We need the fulcrum for a spring divider, 8,000 a year. Two flat legs, each 2.9 mm thick, lie in one plane on either side of it. Each has a V-shaped seat whose flats stand 2.5 mm from the pivot axis. A spring presses the legs inward with up to 158 N, and they rock on the fulcrum by 35.6° each way from the centre line. Nothing else holds it in place.

It must also keep the legs in plane: a point 200 mm from the pivot may wander sideways by no more than 1 mm. The spring's hook tips swing round the pivot at a radius of 5.75 mm, level with the legs' faces, and must not be touched. The joint is greased and has to resist wear.

A spool does both jobs: a round waist for the legs to rock on, and two flanges to keep them in plane. The seats fix the waist at 5 mm.

Sideways wander depends on groove play and flange size. The flanges are 11 mm across, which stays 0.25 mm inside the hook tips' path. The groove is 2.93 mm wide, 0.03 mm more than a leg. Over about 10 mm of flange, that lets the point move 0.03 × 200 / 10 = 0.6 mm.

The spool is turned and grooved from C45 bar, hardened against wear on the four contact lines, then ground in the groove, where width and diameter matter. The flanges are 1.6 mm thick with 0.3 mm chamfers on their outer rims. Blackening adds too little to change the fit. The seats trap the spool, so it needs no bore or fastener.

CAD program (OpenSCAD, mm):

```openscad
// Spool. Fulcrum: the legs rock on its waist, between its flanges.

$fn = 96;

LEG_T = 2.9;  // 3 mm strip, ground on both faces
SPOOL_D = 11;
FLANGE_T = 1.6;
WAIST_D = 5;
GROOVE_W = LEG_T + 0.03;
EDGE = 0.3;  // chamfer of turned rims

eps = 0.01;

module groove() {
    difference() {
        cylinder(h = GROOVE_W, r = SPOOL_D, center = true);
        cylinder(h = GROOVE_W + 2 * eps, d = WAIST_D, center = true);
    }
}

module spool() {
    length = GROOVE_W + 2 * FLANGE_T;

    difference() {
        hull() {
            cylinder(h = length, d = SPOOL_D - 2 * EDGE, center = true);
            cylinder(h = length - 2 * EDGE, d = SPOOL_D, center = true);
        }
        groove();
    }
}

spool();
```
